- Takes a toothed belt's drive into the hollow input shaft of a robot's shoulder reducer.
- Datum: the end face of that shaft, with z pointing away from the reducer.
- The shaft end is 42 mm across with a 29 mm bore, which stays open. Its face has six M3 threads, 4.5 deep, on a 35.5 mm circle.
- The reducer's fixed housing begins at z = −6; a cover lies at z = 9.5.
- Belt: HTD 3M, 9 mm wide, its middle at z = 0.5. The pulley has 52 teeth. The motor's pulley has flanges that guide the belt.
- Peak torque 1.6 N m, at up to 4500 rpm, both ways.
- Clean, dry air inside a housing.
- One per robot, 300 robots a year.

The belt runs almost over the shaft's end face, so the pulley is a ring that reaches back over the shaft. Its rim is 10 mm long, from z = −4.5 to 5.5, and clears the reducer's housing by 1.5 mm. The belt pull, 1.6 / 0.0248 = 65 N, then hardly overhangs.

The rim's 42 mm bore centres on the shaft. Turning it in one chucking with the 48.9 mm outside keeps the teeth true at 4500 rpm. A 3 mm web with a 29 mm hole lies against the end face and takes six M3 screws. Under the tooth grooves 2.2 mm of rim remains.

There are no flanges, since the motor's pulley guides the belt, and the belt can slide on along the teeth. 6061-T6 is light and easily cut; the teeth are milled and the piece is anodised.

CAD program (build123d, mm):

```python
"""Pulley 52."""

import math
from typing import NamedTuple
from build123d import *

CLEAR = {2: 2.4, 2.5: 2.9, 3: 3.4, 4: 4.5, 5: 5.5, 6: 6.6}
DOWN = (Align.CENTER, Align.CENTER, Align.MAX)


def ring(pcd, count, start=None, at=(0, 0)):
    """Spots on a bolt circle, straddling the axes unless a start angle is given."""
    turns = [math.radians((180 / count if start is None else start) + k * 360 / count) for k in range(count)]
    return [(at[0] + pcd / 2 * math.cos(t), at[1] + pcd / 2 * math.sin(t)) for t in turns]


def on_z(z, way, spots):
    return [Location((x, y, z), (90 - 90 * way, 0, 0)) for x, y in spots]


class Reducer(NamedTuple):
    """Hollow strain wave unit, measured in a frame of its own: its flange seats on z = 0, the output looks up, the input end down. The pulley is drawn from the input shaft's end face, with z away from the unit."""
    size: int
    od: float
    flange: float
    pcd: float
    count: int
    screw: float
    body: float
    depth: float
    out_z: float
    out_d: float
    out_pcd: float
    out_count: int
    out_screw: float
    bore: float
    shaft: float
    in_z: float
    in_d: float
    in_pcd: float


class Belt(NamedTuple):
    """HTD 3M stage: teeth of belt, driven pulley and motor pulley, and the width."""
    teeth: int
    driven: int
    driver: int
    width: float

    @property
    def radii(self):
        return [n * BELT_PITCH / math.tau for n in (self.driven, self.driver)]

    @property
    def centres(self):
        (a, b), length = self.radii, self.teeth * BELT_PITCH
        half = (length - math.pi * (a + b)) / 4
        return half + math.sqrt(half ** 2 - (a - b) ** 2 / 2)

    @property
    def lean(self):
        return math.asin((self.radii[0] - self.radii[1]) / self.centres)

    @property
    def run(self):
        return self.centres * math.cos(self.lean)


UNIT25 = Reducer(25, 115, 9, 102, 12, 4, 90, 27.5, 21, 76, 57, 12, 4, 29, 35, 33.5, 42, 35.5)
BELT_PITCH = 3
BELT_LAND = 0.38
GROOVE_W = 2
GROOVE_DEEP = 1.28
BELT2 = Belt(119, 52, 40, 9)
PULLEY_SKIRT = 4.5
PULLEY_WEB = 3
PULLEY_LONG = 10


def outline(circles, inset=0):
    """The face within a band laid anticlockwise round circles (x, y, radius); a negative radius is a hollow."""
    hubs = [(Vector(x, y), r - inset) for x, y, r in circles]
    turns = [math.atan2((b - a).Y, (b - a).X) - math.acos((p - q) / (b - a).length) for (a, p), (b, q) in zip(hubs, hubs[1:] + hubs[:1])]
    at = lambda k, t: hubs[k][0] + Vector(math.cos(t), math.sin(t)) * hubs[k][1]
    edges = []
    for k, (_, r) in enumerate(hubs):
        sweep = (turns[k] - turns[k - 1]) % math.tau - (math.tau if r < 0 else 0)
        edges.append(Edge.make_three_point_arc(at(k, turns[k - 1]), at(k, turns[k - 1] + sweep / 2), at(k, turns[k])))
        edges.append(Edge.make_line(at(k, turns[k]), at((k + 1) % len(hubs), turns[k])))
    return Face(Wire(edges))


def chamfered(points):
    """The corners (r, z) of a turned section; a third number chamfers that corner."""
    out = []
    for before, (r, z, *size), after in zip(points[-1:] + points[:-1], points, points[1:] + points[:1]):
        toward = [Vector(p[0] - r, p[1] - z).normalized() * size[0] for p in (before, after)] if size else [Vector()]
        out += [(r + v.X, z + v.Y) for v in toward]
    return out


def section(points):
    """A half section in the plane of x and z, to be revolved."""
    return Face(Wire.make_polygon([(r, 0, z) for r, z in chamfered(points)]))


def drill(places, d, deep):
    with Locations(*places):
        Cylinder(d / 2, deep, align=DOWN, mode=Mode.SUBTRACT)


def pulley_section(unit, teeth, skirt):
    r, end = teeth * BELT_PITCH / math.tau - BELT_LAND, PULLEY_LONG - skirt
    return [(unit.in_d / 2, -skirt, 0.3), (r, -skirt), (r, end), (unit.in_d / 2, end), (unit.in_d / 2, PULLEY_WEB), (unit.bore / 2, PULLEY_WEB), (unit.bore / 2, 0), (unit.in_d / 2, 0)]


def cut_grooves(teeth, z, long):
    r = teeth * BELT_PITCH / math.tau - BELT_LAND - GROOVE_DEEP + GROOVE_W / 2
    groove = Solid.extrude(Pos(0, 0, z) * outline([(r, 0, GROOVE_W / 2), (r + 2, 0, GROOVE_W / 2)]), Vector(0, 0, long))
    with PolarLocations(0, teeth):
        add(groove, mode=Mode.SUBTRACT)


unit = UNIT25
teeth = BELT2.driven
skirt = PULLEY_SKIRT

with BuildPart() as pulley:
    revolve(section(pulley_section(unit, teeth, skirt)), Axis.Z)
    cut_grooves(teeth, -skirt, PULLEY_LONG)
    drill(on_z(PULLEY_WEB, 1, ring(unit.in_pcd, 6, 0)), CLEAR[3], PULLEY_WEB)

result = pulley.part
```
